A piezo stack must shift a micrometer head by at least 20 µm, straight and without play. Design the block that holds both; 500 a year.

Datum: stack axis and the block's front face, y inward.

- Stack: 5 mm square, 18 mm long, 18 µm stroke, 50 N/µm, squeezed with 100 N. Its ball-ended strut spans y 5.4 to 27.0.
- Front: an M9 × 0.5 bush, 5 mm long, flange on the front face.
- Back: an M2.5 × 0.25 screw, 3 mm long, mouth at y 27, takes the thrust and is set from behind.
- Micrometer: 9.5 mm stem, axis 13.3 mm left, clamped between y 24 and 30. Its 13.1 mm thimble lies in front. It takes 20 N toward the front.
- Support: a wall 11.5 mm right, with M2.5 screws at y 8 and 22.

Stay within 7 mm above and below the axis.

The stack's 18 µm falls short, so the block must amplify as well as guide. Through slots 0.4 mm wide divide it into a frame, a carriage with the stem's lug, and two links on four 0.5 mm hinges: a parallelogram, so the head stays parallel. The stack pushes the far link midway between hinges 8 mm apart. That gives 2 × 18 = 36 µm, and an estimated 25 µm after elastic losses.

Hardened 17-4PH suits hinges that bend at every stroke, and their roots are rounded. The block is milled and bored, then hardened. The hinges are wire-cut last, from a 1.8 mm start hole, so no later cut loads them.

An 8 mm bore clears the stack's corners by 0.46 mm. The body ends 6 mm left of the axis, 0.75 mm from the thimble. The frame is 12.6 mm high and the carriage 12 mm, so a pad under the frame leaves the carriage free.

CAD program (build123d, mm):

```python
"""Flexure block. The stack pushes the middle of the far link, so the carriage and its lug move nearly twice as far."""

from build123d import *

PITCH = {1.6: 0.35, 2: 0.4, 2.5: 0.45, 3: 0.5, 6: 1}  # ISO metric coarse
FINE = 0.5  # pitch of the micrometer's and the cable bush's threads
MOUTH = 0.2
SIDE = 65
WALL_GAP = 0.5
WALL_T = 5
WALL_HOLES, WALL_THREAD = (8, 22), 4.5  # from the front face
M25_CLEAR = 2.8
M25_SINK_D = 4.8
STACK_X = -49.5
BLOCK_L, BODY, FRAME_H, BLOCK_CHAMFER = 30, 12, 12.6, 1
FRAME_X0, FRAME_X1 = 4.9, -SIDE / 2 - WALL_GAP - WALL_T - STACK_X
FIXING_X, FIXING_YS, FIXING_SINK = 8.5, (3, 27), 3.5  # spare fixings, for a pad under the frame alone
LUG_X, LUG_T, STEM_D = -13.3, 6, 9.5  # bore for the standard 9.5 mm micrometer stem
KERF, HINGE_T, HINGE_X0, HINGE_X1 = 0.4, 0.5, 3.6, 4.4
KNEE_R, RUN_OUT, SLOT_END_R = 0.9, 0.9, 0.2  # each hinge thickens gently into its roots
FLEX_Y, FORK_Y, START_HOLE_D = 19.5, 5.2, 1.8
HINGE_Y = BLOCK_L - FLEX_Y - HINGE_T - KERF / 2
PARTING_Y = FLEX_Y - HINGE_Y - HINGE_T - KERF
BORE_D, BORE_L, BUSH_THREAD, BUSH_THREAD_L = 8, 27, 9, 5.5
PRESSER_D = 2.5


def facing(direction, *points):
    """Places on a face that looks along direction."""
    return Locations(*[Plane(point, z_dir=direction).location for point in points])


def drill_depth(d, thread):
    return thread + 1.6 * PITCH[d]


def tapped(d, thread):
    """A blind tapped hole with the tap drill's run-out."""
    Hole(d / 2, thread)
    Hole((d - PITCH[d]) / 2, drill_depth(d, thread))


RIGHT = (1, 0, 0)
FRONT = (0, -1, 0)


def flexure_slot():
    """Corners (x, y, radius) of the forked slot that leaves two triangular links on four hinges."""
    k, mitre = KERF / 2, KERF / 5
    quarter = [(k, FORK_Y - mitre, 0), (HINGE_X0 + mitre, HINGE_Y - k, 0), (HINGE_X1 + RUN_OUT, HINGE_Y + k - RUN_OUT, SLOT_END_R),
               (HINGE_X1, HINGE_Y + k, KNEE_R), (HINGE_X0 - mitre, HINGE_Y + k, KNEE_R)]
    half = quarter + [(0, FORK_Y + k + mitre, 0)] + [(-x, y, r) for x, y, r in reversed(quarter)]
    return [(s * x, FLEX_Y + s * y, r) for s in (1, -1) for x, y, r in half]


def parting_slot():
    """Corners of the slot that frees the carriage and the near link from the frame."""
    y0, y1 = PARTING_Y - KERF / 2, PARTING_Y + KERF / 2
    return [(-BODY, y0, 0), (HINGE_X0, y0, 0), (HINGE_X1 + RUN_OUT, y1 - RUN_OUT, SLOT_END_R), (HINGE_X1, y1, KNEE_R), (-BODY, y1, 0)]


h, step = BODY / 2, (FRAME_H - BODY) / 2
with BuildPart() as block:
    with BuildSketch(Plane.XZ) as body:
        Polygon((-h, -h), (FRAME_X0, -h), (FRAME_X0 + step, -h - step), (FRAME_X1, -h - step),
                (FRAME_X1, h + step), (FRAME_X0 + step, h + step), (FRAME_X0, h), (-h, h), align=None)
        chamfer(body.vertices().group_by(Axis.X)[0], BLOCK_CHAMFER)
    extrude(amount=-BLOCK_L)
    with BuildSketch(Plane.XZ.offset(-BLOCK_L)) as lug:
        Rectangle(h - LUG_X, BODY, align=(Align.MAX, Align.CENTER))
        chamfer(lug.vertices().group_by(Axis.X)[0], BLOCK_CHAMFER)
        with Locations((LUG_X, 0)):
            Circle(STEM_D / 2, mode=Mode.SUBTRACT)
    extrude(amount=LUG_T)
    with facing(FRONT, (0, 0, 0)):
        Hole(BORE_D / 2, BORE_L)
        Hole((BUSH_THREAD - FINE) / 2, BUSH_THREAD_L + 2 * FINE)
        Hole(BUSH_THREAD / 2, BUSH_THREAD_L)
        Hole(PRESSER_D / 2)
    with Locations(*[(FIXING_X, y, FRAME_H / 2) for y in FIXING_YS]):
        CounterBoreHole(M25_CLEAR / 2, M25_SINK_D / 2, FIXING_SINK)
        CounterSinkHole(M25_CLEAR / 2, M25_SINK_D / 2 + MOUTH, counter_sink_angle=90)
    with facing(RIGHT, *[(FRAME_X1, y, 0) for y in WALL_HOLES]):
        tapped(2.5, WALL_THREAD)
    with BuildSketch():
        for slot in (flexure_slot(), parting_slot()):
            with BuildLine():
                FilletPolyline(*[corner[:2] for corner in slot], radius=[corner[2] for corner in slot], close=True)
            make_face()
        with Locations((0, FLEX_Y)):
            Circle(START_HOLE_D / 2)
    extrude(amount=FRAME_H, both=True, mode=Mode.SUBTRACT)

result = block.part
```
